The holding brake of a robot joint stops a wheel that can slip on the motor shaft when it is caught at speed. This part is the fixed friction face under that wheel.

On the shaft's axis, it is gripped between a shoulder and the end of a ring nut, both 30 mm in outside diameter, over a 24.48 mm pilot. It turns with the shaft. On its upper face it carries a bonded friction lining, 44 mm outside, 36 mm inside and 0.8 mm thick. It runs in a well 45.4 mm across, with 2.2 mm between the well's floor and the underside of the lining.

Springs press 306 N onto the lining. At the highest friction it takes 3 N m. The space is dry. 600 a year, two in each machine.

Only a thin washer fits under the lining. It is laser-cut from 1.5 mm DC01, which leaves 0.7 mm to the well's floor. At 44 mm outside it backs the lining fully and clears the wall by 0.7 mm.

The lining presses at a mean radius of 20 mm, and the shoulder supports the plate up to 15 mm, so the plate bends like a shallow dish. Spread round the shoulder, 306 N x 5 mm / (2π x 15 mm) = 16 N mm per mm, which gives 43 MPa in 1.5 mm of steel. Plain sheet is strong enough.

The hole is 24.74 mm, 0.13 mm clear a side on the pilot, which a laser holds without further machining. Exact centring isn't needed, as the lining is flat and the nut's grip carries the torque. The plate is tumbled to remove burrs, so that it lies flat on the shoulder, and blackened.

The part in build123d (millimetres):

```python
"""Large clutch plate."""

from collections import namedtuple
from math import pi
from build123d import *

STAR_T = 1.5
PIN_FLOOR = 1
CLUTCH_PLATE_T = 1.5
LINING_T = 0.8
PRESSURE_PLATE_T = 1
LASER_PLAY = 0.12
CABLE_TUBE_WALL = 0.5
CABLE_BUSH_T = 1.4
TAIL_BEARING_W = 4
BOARD_PILLAR = 13
NONIUS_DROP = 1.3
NONIUS_T = 1.7
POLE_PAIR = 4
HEAVY_BUS = 6.7


class Module:
    """One joint size. z runs along the joint's axis from the face that it is bolted to, x toward its side port."""

    def __init__(self, **sizes):
        self.__dict__.update(sizes)
        s = self
        s.port_r = s.r - 0.3
        s.room_r = s.r - s.wall
        s.cap_screw_r = s.room_r - 4
        s.seat_z = s.gear_l + s.plate_t
        s.front_z = s.gear_l + s.motor_seal[2] + 1
        s.stack_z = s.front_z + s.bearing_w + 0.5
        s.rear_z = s.stack_z + s.stack + s.winding + 1.5
        s.deck_z = s.rear_z + s.bearing_w + 6
        s.clutch_z = s.deck_z - CLUTCH_PLATE_T
        s.star_z = s.deck_z + LINING_T
        s.pressure_z = s.star_z + STAR_T + LINING_T
        s.discs_z = [s.pressure_z + PRESSURE_PLATE_T + k * s.disc.t for k in range(s.discs)]
        s.hub_z = s.discs_z[-1] + s.disc.fitted
        s.board_z = s.deck_z + BOARD_PILLAR
        s.encoder_z = s.board_z - 3.6
        s.tail_bearing_z = s.encoder_z - TAIL_BEARING_W
        s.pilot_d, s.pilot_z = s.tail_d + 0.5, s.deck_z + 1.5
        s.thread_z, s.nut_z, s.tail_z = s.pilot_z + 0.8, s.pilot_z + 1.1, s.tail_bearing_z - 0.3
        s.boss_z = -s.flange_t - s.output_seal[2] - 2
        s.tube_z, s.tube_bore = s.boss_z + CABLE_BUSH_T + 0.8, s.tube_d - 2 * CABLE_TUBE_WALL
        s.guide_l = s.deck_z - s.rear_z - PIN_FLOOR
        s.code_r = s.code_pairs * POLE_PAIR / (2 * pi)
        s.pin_r = s.star_r + 2
        s.shaft_bore = s.tube_d + 1.5
        s.nonius_z = s.board_z - NONIUS_DROP - NONIUS_T
        s.flat_x = s.board_r - 5
        s.clip_x = s.sleeve_r + 4.5
        s.notch_w = s.r / 3 + 1


Disc = namedtuple("Disc", "d bore t free fitted")
WIDE_DISC = Disc(46.5, 30.5, 0.6, 1.5, 0.85)
LARGE = Module(
    name="Large", r=75, wall=4, tee=89.3, port=89, blend=11, gap=8.5, skirt=5.5, rim=143, slope=18,
    crown=177, tilt=6, crown_r=10, cap_wall=2.5, cap_screws=5, band=11, cone=8,
    flange_r=72.5, flange_t=6, bolt=6, bolt_l=16, bolts=10, bolt_r=65, keyhole=12.4, port_bore=59, port_ring=22, lock_angle=276,
    gear=32, gear_d=142, gear_l=42, spline_d=110, spline_l=17, pitch_d=80, hat_t=3, gear_grams=2940,
    screw=5, fixed_r=66, fixed_l=40, out_r=50, out_l=40, plate_t=5, ledge_t=11,
    stator_d=100, stator_bore=66, stack=34, winding=6, sleeve_r=55, stator_grams=1080, rotor_grams=540, motor="3.7 N m",
    bearing="6806", shaft_d=30, bearing_d=42, bearing_w=7, motor_seal=(30, 37, 4), output_seal=(25, 32, 4), cam_d=28, tube_d=20,
    tail_bearing="6704", tail_bearing_d=27, tail_d=24, neck_d=30, lining_d=44, disc=WIDE_DISC, discs=2, pin="Long", guide_d=14,
    star_r=35, pillar_r=44, lead_r=43, lead_hole=11, board_r=56, code_pairs=32,
    pole=1.5, nonius_r=17, spanner_r=17, bus_x=28, signals_y=-8, bus_hole=16, bus={"tube": HEAVY_BUS, "port": HEAVY_BUS},
    torque=(280, 330), speed=120, motor_plug="Mega-Fit", motor_pins="UVW", motor_at=(-22, 32), motor_amps=15)


def clutch_plate_outline(s):
    with BuildSketch() as plate:
        Circle(s.lining_d / 2)
        Circle(s.pilot_d / 2 + LASER_PLAY, mode=Mode.SUBTRACT)
    return plate.sketch


s = LARGE
sketch = clutch_plate_outline(s)
z0 = 0
z1 = CLUTCH_PLATE_T
plane = Plane.XY

with BuildPart() as body:
    with BuildSketch(plane.offset(z0)):
        add(sketch)
    extrude(amount=z1 - z0)

result = body.part
```
